- Spreads the light of LEDs behind the windows in a robot's front cover, so that no single LED shows.
- Datum: robot axis, floor, forward +y. All windows are centred 226 mm high.
- Windows: two slots 122 × 13 centred at x = ±165, and five bars in the middle, up to 24 mm tall.
- The cover's inner surface curves in, from 247 mm radius at 200 height to 241 at 228.
- Behind it, and carried by it: two LED holders, and a foam mask 62 × 28 with a small board.
- A ring above begins at 257 mm height.
- Fingers and wet cloths touch it through the windows.
- 2,000 a year, in a mould without slides.

One strip behind all seven windows is simpler to place than seven inserts, and it closes the cover against wet cloths. It is moulded in diffusing polycarbonate, which takes a poke through a window without cracking.

The strip is 2.3 to 2.5 mm thick throughout, so the light is even, and its front follows the cover's curve for bonding. It is about 30 mm high, which leaves 3 mm of bonding edge above and below the tallest bar.

It runs through 144°. At the cover's inner surface that reaches about x = 230, just past the slots' outer ends at 226.

The mould opens forward. Even at its ends the strip's faces still lean 16° to that direction, and its upper and lower edges 0.6°, so it releases without a slide. The smooth back gives the LED holders and the mask a plain surface to be bonded to.

The model, in OpenSCAD:

```openscad
// Base light guide.

$fn = 360;

WALL = 3;
DRUM_R = 250;
DRUM_Z0 = 28;
DRUM_Z1 = 200;  // above this it rolls in to its shoulder
BODY_R = 237;
SEAM_Z = 262;
SEAM_GAP = 0.5;
SHOULDER_KNEE = [244, 228];
ARC_Z = 226;
GUIDE_T = 2.5;
GUIDE_H = 30;
GUIDE_ARC = 144;

ARC_STEPS = 24;
BAND_W = 30;      // radial width of the band that bounds the guide
BAND_ANGLE = 88;  // its flanks close in outwards

// Direction of the line from p to q.
function heading(p, q) = atan2(q[1] - p[1], q[0] - p[0]);

// Points after p on the arc that leaves p in direction a and ends at q.
function tangent_arc(p, q, a) =
    let (half = heading(p, q) - a, chord = norm(q - p))
    [for (i = [1 : ARC_STEPS])
        let (t = half * i / ARC_STEPS, l = chord * sin(t) / sin(half))
        p + l * [cos(a + t), sin(a + t)]];

// Half section of the round base with its shoulder, `inset` under its skin.
module shoulder_form(inset) {
    foot = [DRUM_R - inset, DRUM_Z1];
    knee = [SHOULDER_KNEE[0] - inset, SHOULDER_KNEE[1]];
    neck = [BODY_R + 0.5 - inset, SEAM_Z - SEAM_GAP];
    roll_end = 2 * heading(foot, knee) - 90;
    polygon(concat(
        [foot],
        tangent_arc(foot, knee, 90),
        tangent_arc(knee, neck, roll_end),
        [[0, neck[1]], [0, DRUM_Z0], [foot[0], DRUM_Z0]]
    ));
}

module guide_band() {
    inner = (GUIDE_H + 1) / 2;
    outer = inner - BAND_W / tan(BAND_ANGLE);
    translate([BODY_R, ARC_Z])
        polygon([
            [-BAND_W / 2, -inner],
            [BAND_W / 2, -outer],
            [BAND_W / 2, outer],
            [-BAND_W / 2, inner]
        ]);
}

// lines the shoulder behind its windows
module guide() {
    rotate([0, 0, 90 - GUIDE_ARC / 2])
        rotate_extrude(angle = GUIDE_ARC)
            intersection() {
                guide_band();
                difference() {
                    shoulder_form(WALL);
                    shoulder_form(WALL + GUIDE_T);
                }
            }
}

guide();
```
